- Job: in a roll-film camera, press the flat plate behind the film onto its rails with 2 to 4 N in all, evenly at both ends.
- Datum: centre of the plate, with its length upright.
- Pressure plate: 68 wide, 92 high, 0.8 mm steel, flat at the back.
- Camera back: steel, its inner face parallel to the plate and 2.1 mm behind it when shut. It has two 2 mm holes, 49 mm above and below the datum; a tool must reach both sides of them with the plate in place.
- Keep clear a 10 mm window centred 18 mm to one side of the datum.
- Motion: the plate springs forward when the back is opened, and is pushed home at each closing.
- Environment: dry, beside film; no loose particles.
- Needed: 10,000 a year.

The gap is only 2.1 mm, so I use one long, flat leaf instead of coils. It is 0.25 mm stainless spring steel 301, stamped, 12 mm wide and about 104 mm long. At 6 mm to each side of the centre line it stays well clear of the window.

The middle 16 mm lies flat on the plate and is welded to it. From there two arms rise at 3 degrees to the back, where rivets hold them. The rivets lie 3 mm beyond the plate's ends, so a setting tool reaches them.

The shape drawn is the fitted one; the free leaf is set 2 mm deeper. Its end flats bear on the back, so each arm bends only over the 35.4 mm between the flats. Guided at both ends, it then gives 12 x 190,000 x 0.0156 / 35.4³ x 2 = 1.6 N, or 3.2 N together.

Flattening lengthens the leaf's span, so one rivet hole is round and the other is a 3.1 mm slot.

The part in FreeCAD (millimetres):

```python
"""Plate spring, as fitted. The origin is on the plate's centre line, 0.25 mm behind its back; Y points up and Z to the film."""

from math import cos, radians, sin

import FreeCAD as App
import Part
from FreeCAD import Vector

HALF_HEIGHT = 80
FACETS = [(17.5, 54, 20), (15, 72, 5), (8, HALF_HEIGHT, 4)]  # camera's outline: depth from the seam of body and back, height, corner radius
SHELL = 0.8
RAILS = -13.8
LEAF_RIVET_Z = 49
PLATE_T = 0.8


def flat_plate_spring():  # presses with 3 N; its rivets lie beyond the plate's ends
    t, angle, radius = 0.25, radians(3), 2
    rise = FACETS[0][0] - SHELL + RAILS - PLATE_T - t
    turn = 2 * radius + t
    ramp = (rise - turn * (1 - cos(angle))) / sin(angle)
    foot = 8 + turn * sin(angle) + ramp * cos(angle)  # where the end flats begin
    tip = LEAF_RIVET_Z + 3

    def point(y, z):
        return Vector(-6, y, z)

    def upper(r, a):
        """A point on the bend next to the middle flat."""
        return point(8 + r * sin(a), -radius + r * cos(a))

    def lower(r, a):
        """A point on the bend next to the end flat."""
        return point(foot - r * sin(a), t + radius - rise - r * cos(a))

    outline = [
        Part.LineSegment(point(0, 0), point(8, 0)),
        Part.Arc(point(8, 0), upper(radius, angle / 2), upper(radius, angle)),
        Part.LineSegment(upper(radius, angle), lower(radius + t, angle)),
        Part.Arc(lower(radius + t, angle), lower(radius + t, angle / 2), point(foot, -rise)),
        Part.LineSegment(point(foot, -rise), point(tip, -rise)),
        Part.LineSegment(point(tip, -rise), point(tip, t - rise)),
        Part.LineSegment(point(tip, t - rise), point(foot, t - rise)),
        Part.Arc(point(foot, t - rise), lower(radius, angle / 2), lower(radius, angle)),
        Part.LineSegment(lower(radius, angle), upper(radius + t, angle)),
        Part.Arc(upper(radius + t, angle), upper(radius + t, angle / 2), point(8, t)),
        Part.LineSegment(point(8, t), point(0, t)),
        Part.LineSegment(point(0, t), point(0, 0)),
    ]
    half = Part.Face(Part.Wire([g.toShape() for g in outline])).extrude(Vector(12, 0, 0))
    leaf = half.fuse(half.mirror(Vector(0, 0, 0), Vector(0, 1, 0))).removeSplitter()
    corners = [e for e in leaf.Edges if abs(e.tangentAt(e.FirstParameter).z) > 0.999]
    leaf = leaf.makeFillet(2, corners)

    hole = Part.makeCylinder(1, 2 * rise, Vector(0, -LEAF_RIVET_Z, -2 * rise))

    r = 2.1 / 2
    y0, y1, z = LEAF_RIVET_Z - 0.5, LEAF_RIVET_Z + 0.5, -2 * rise
    slot_outline = [
        Part.LineSegment(Vector(r, y0, z), Vector(r, y1, z)),
        Part.Arc(Vector(r, y1, z), Vector(0, y1 + r, z), Vector(-r, y1, z)),
        Part.LineSegment(Vector(-r, y1, z), Vector(-r, y0, z)),
        Part.Arc(Vector(-r, y0, z), Vector(0, y0 - r, z), Vector(r, y0, z)),
    ]
    slot = Part.Face(Part.Wire([g.toShape() for g in slot_outline])).extrude(Vector(0, 0, 2 * rise))
    return leaf.cut(hole).cut(slot)


result = flat_plate_spring()
Part.show(result)
```
